Each of two spray pumps on a drone is screwed to an upright plate, 110 x 94 mm, and this part hangs that plate under the frame's deck. Take the middle of the plate's rear face as the origin. The plate offers M4 holes at ±45 mm across and ±40 mm in height, and the nuts of the pump's own feet stand out behind it at ±35 and ±27 mm. The deck's underside is 136 mm up, with two M4 bolts coming down 22 mm behind the face, at ±27 mm across. The spray tank's wall begins 34.5 mm behind the face. The pump weighs about 0.4 kg and runs at 3,600 rpm, in constant damp. 600 a year.

One bend does the whole job: an upright face for the pump's plate and a flange under the deck. I cut it by laser from 4 mm 5052-H32, which takes the bend without cracking and resists damp.

The upright is 100 mm wide and 183 mm high, and its lower edge is level with the pump plate's. The flange points toward the tank, since the deck's bolts lie on that side. It ends 31 mm behind the plate's face and so leaves 3.5 mm to the tank.

The pump's nuts would hold the two faces apart, so narrow windows of 9 x 41 mm clear them on each side. Wider windows between these take out weight. The outer strips stay 10.5 mm wide, enough for the four 4.5 mm screw holes.

The part in CadQuery (millimetres):

```python
"""Pump bracket. Hangs from the deck's bolts; its origin is on its own rear face, 4 mm behind the middle of the pump plate's rear face, with y toward the tank and z up. The side windows clear the nuts of the pump's feet."""

import cadquery as cq

clear = {3: 3.4, 4: 4.5}
arm_z = 625
box = 40
box_low = arm_z - box / 2
plate_t = 2
front_beam_y = -255
beam_bolts = {"front": (-110, -56, 56, 110), "rear": (-96, -56, 56, 96)}
pump_x, bracket_y, bracket_w, bracket_low, bracket_end = 83, -273, 100, 420, -246
bracket_t = 4
pump_plate_z = 467
pump_plate_holes = (45, (17.5, 29, 40))
SIDES = (1, -1)

bracket_top = box_low - plate_t - pump_plate_z
low = bracket_low - pump_plate_z
end = bracket_end - bracket_y
pump_plate_screws = [(a * pump_plate_holes[0], b * pump_plate_holes[1][-1]) for a in SIDES for b in SIDES]

# The sheet is bent with an inside radius of one thickness
bracket = (
    cq.Workplane("YZ")
    .moveTo(-bracket_t, low)
    .lineTo(0, low)
    .lineTo(0, bracket_top - 2 * bracket_t)
    .tangentArcPoint((bracket_t, bracket_t))
    .lineTo(end, bracket_top - bracket_t)
    .lineTo(end, bracket_top)
    .lineTo(bracket_t, bracket_top)
    .tangentArcPoint((-2 * bracket_t, -2 * bracket_t))
    .close()
    .extrude(bracket_w / 2, both=True)
)

windows = (
    cq.Sketch()
    .push([(0, z + dz) for z in (-12, 40) for dz in (-11, 11)])
    .rect(48, 19)
    .reset()
    .push([(x, z) for z in (-12, 40) for x in (-35, 35)])
    .rect(9, 41)
    .reset()
    .vertices()
    .fillet(2)
    .reset()
)
bracket = bracket.cut(cq.Workplane("XZ").placeSketch(windows).extrude(bracket_t))

bracket = bracket.cut(
    cq.Workplane("XZ").pushPoints(pump_plate_screws).circle(clear[4] / 2).extrude(bracket_t)
)
bracket = bracket.cut(
    cq.Workplane("XY", origin=(0, 0, bracket_top))
    .pushPoints([(x - pump_x, front_beam_y - bracket_y) for x in beam_bolts["front"][2:]])
    .circle(clear[4] / 2)
    .extrude(-bracket_t)
)

result = bracket
```
